One of these stands on each side of a drone's nose and carries a tilting camera between two body plates. Relative to the tilt axis, the plates' inner faces are 12.5 mm above and below, they are 2.5 mm thick and begin 1.7 mm aft, and M2 screws come through them 5.9 and 13.5 mm aft; on the camera side a flat 1.5 mm carrier for a rubber bush is fixed by M2 screws 9 mm above and below the axis, and behind it the bush's wings and a small plate, reaching 9 mm from the axis and needing 2.4 mm of depth, turn and must stop at 45 degrees each way. The camera's side screws are worked from outside, the nose takes knocks, and 600 a year must fit either side.

Six M2 threads in a piece only 4 mm thick rule out laminate, which would split along its layers at the feet. Aluminium 7075-T6 holds them, and milling suits 600 a year.

The body is a ring 29 mm across. Its front stands ahead of the plates, and two feet reach back between them. Each foot gives a 6 mm screw 3.5 mm of thread behind a 2.5 mm plate.

The depth adds up from outside: a 0.8 mm floor, then 2.4 mm for the moving parts, which puts the carrier's seat at 3.2 mm. Two lugs of 2 mm radius rise to that height. They take the carrier's screws and also stop the bush's wings.

The floor has an oval window, widened toward the rear, for the camera's screws and their key. The ring is the same above and below the axis, so turning it over makes the other side.

The part in build123d (millimetres):

```python
"""Camera cheek."""

import functools
import math
from build123d import *

BODY_T = 2.5
M2 = 2
M2_PITCH = 0.4
BODY_GAP = 25
INSIDE_R = 1.2  # corner radius in the outline, the recesses and the window
TAB_PLAY = 0.1
NOSE_Y = -199.8
CAMERA_Y = -201.5
CHEEK_T = 4
CHEEK_R = 14.5
CHEEK_BORE_R = 12.5
FOOT_FROM, FOOT_TO, FOOT_H = NOSE_Y - CAMERA_Y - TAB_PLAY, 15.8, 3.5
FOOT_SCREWS, FOOT_NOTCH_DEPTH = (5.9, 13.5), 1.5
FOOT_RELIEF_D, FOOT_RELIEF_INSET = 1.5, 0.4
BOSS_Y = BODY_GAP / 2 - FOOT_H
POCKET_FRONT_R, FLOOR_T = 10, 0.8  # the floor's thickness
WINDOW_L, WINDOW_H, FLOOR_TO = 20, 13.6, 3.6  # the floor's window, and where the floor ends
CLAMP_R, LUG_R, EAR_R = 9, 2, 2.7  # the clamp screws only fasten the holder
DAMPER_SLIDE = 0.7  # its room to slide outward in the holder, of which a 20 mm camera takes 0.6
WING_T = 0.7
PLATE_T = 1
PLATE_Z = FLOOR_T + DAMPER_SLIDE
LUG_T = PLATE_Z + PLATE_T + WING_T
LUGS = [(0, CLAMP_R), (0, -CLAMP_R)]


def cheek_outline():
    """The ring, notched for the body plates, with a foot on each of them."""
    with BuildSketch() as sketch:
        Circle(CHEEK_R)
        with Locations((FOOT_FROM, 0)), GridLocations(0, BODY_GAP - FOOT_H, 1, 2):
            Rectangle(FOOT_TO - FOOT_FROM, FOOT_H, align=(Align.MIN, Align.CENTER))
        with Locations((FOOT_FROM, 0)), GridLocations(0, BODY_GAP + BODY_T, 1, 2):
            Rectangle(FOOT_TO, BODY_T, align=(Align.MIN, Align.CENTER), mode=Mode.SUBTRACT)
        fillet([v for v in sketch.vertices() if math.isclose(abs(v.Y), BOSS_Y) and v.X < CHEEK_R], INSIDE_R)
        with Locations((sum(FOOT_SCREWS) / 2, 0)), GridLocations(0, BODY_GAP, 1, 2):
            SlotOverall(2 * FOOT_NOTCH_DEPTH, 2 * INSIDE_R, rotation=90, mode=Mode.SUBTRACT)
        with Locations((FOOT_FROM + FOOT_RELIEF_INSET, 0)), GridLocations(0, BODY_GAP + 2 * FOOT_RELIEF_INSET, 1, 2):
            Circle(FOOT_RELIEF_D / 2, mode=Mode.SUBTRACT)
    return sketch.sketch


def kinks(sketch):
    """The vertices at which two edges meet at an angle."""
    def headings(vertex):
        return [edge.tangent_at(t) for edge in sketch.edges() for t in (0, 1) if (edge @ t - Vector(vertex)).length < 1e-4]
    return [v for v in sketch.vertices() if headings(v)[0].cross(headings(v)[-1]).length > 0.01]


def cheek_bore(inset=0):
    """The ring's bore between the bosses of the feet, narrowing toward the front."""
    with BuildSketch() as sketch:
        Rectangle(CHEEK_R, 2 * (BOSS_Y - inset), align=(Align.MIN, Align.CENTER))
        Circle(CHEEK_BORE_R - inset, mode=Mode.INTERSECT)
        with Locations((POCKET_FRONT_R - CHEEK_BORE_R, 0)):
            Circle(POCKET_FRONT_R - inset)
    return sketch.sketch


def cheek_seat(inset=0):
    """The holder's seat: the bore, with an ear over each lug."""
    with BuildSketch() as sketch:
        add(cheek_bore(inset))
        with Locations(*LUGS):
            Circle(EAR_R - inset)
        fillet(kinks(sketch), INSIDE_R)
    return sketch.sketch


def cheek_pocket():
    """Where the damper's wings and the camera plate turn: the bore, less the lugs of the clamp screws."""
    with BuildSketch() as sketch:
        add(cheek_bore())
        with Locations(*LUGS):
            Circle(LUG_R, mode=Mode.SUBTRACT)
        fillet(kinks(sketch), INSIDE_R)
    return sketch.sketch


def cheek_window():
    """What is open right through, for the camera's screws and their key."""
    with BuildSketch() as sketch:
        with Locations((FLOOR_TO, 0)):
            Rectangle(CHEEK_R, 2 * BOSS_Y, align=(Align.MIN, Align.CENTER))
        Circle(CHEEK_BORE_R, mode=Mode.INTERSECT)
        SlotOverall(WINDOW_L, WINDOW_H)
        fillet([v for v in kinks(sketch) if abs(v.Y) > WINDOW_H / 2 + 1], INSIDE_R)
    return sketch.sketch


@functools.cache
def make_camera_cheek():
    """Turned over, it serves the other side."""
    with BuildPart() as cheek:
        extrude(cheek_outline(), CHEEK_T)
        extrude(cheek_window(), CHEEK_T, mode=Mode.SUBTRACT)
        for recess, floor in ((cheek_seat(), LUG_T), (cheek_pocket(), FLOOR_T)):
            with BuildSketch(Plane.XY.offset(floor)):
                add(recess)
            extrude(amount=CHEEK_T - floor, mode=Mode.SUBTRACT)
        with Locations(*LUGS):
            Hole(M2 / 2)
        with Locations(*[Pos(aft, side * BODY_GAP / 2, CHEEK_T / 2) * Rot(-90 * side, 0, 0) for aft in FOOT_SCREWS for side in (1, -1)]):
            Hole(M2 / 2, FOOT_H + 3 * M2_PITCH)
    return cheek.part


result = make_camera_cheek()
```
